The end stop of a robot's turning axis is a loose upright pin that tips 22° each way in a pocket, and something under its foot must stand it up again. The pocket's floor is 63 mm long in the tipping direction and 43.5 mm wide. The pivot is 28.5 mm above the floor. The pin's flat foot, 28 mm across, is 18 mm below the pivot, and the 2.7 kg pin has its centre of mass 111 mm above it. Oil mist is about, and 300 a year are wanted.

The pin is top-heavy: at 22° its weight tips it with 2.7 × 9.81 × 0.111 × sin 22° = 1.1 Nm. A soft block under the flat foot can push back, with no spring or hinge to fit in a blind pocket.

The gap under the upright pin is 10.5 mm. I make the pad 12 mm thick, so it is squeezed by 1.5 mm and the pin doesn't rattle. At full tip the edge of the foot sinks to 21.9 mm below the pivot and leaves 6.6 mm of rubber, a squeeze of 45% at that edge. Whether it always rights the pin wants a trial.

The plan is 42 × 44 mm with 3 mm corners. It drops into the 43.5 mm width and is glued to the floor, midway along the 63 mm. There it lies under the whole foot at both ends of its swing: the foot reaches 19.7 mm from the middle, and the pad 22 mm. Left loose, it could creep 9.5 mm either way. Its end would then lie 12.5 mm from the middle, and leave the last 1.5 mm of the upright foot bare. It is a plain shape cut from nitrile rubber sheet, which stands the oil mist; natural rubber would swell and soften.

The part in CadQuery (millimetres):

```python
"""Stop pad."""

import cadquery as cq

STOP_PAD = (42, 44, 12)

result = (
    cq.Workplane("XY")
    .box(*STOP_PAD, centered=(True, True, False))
    .edges("|Z")
    .fillet(3)
)
```
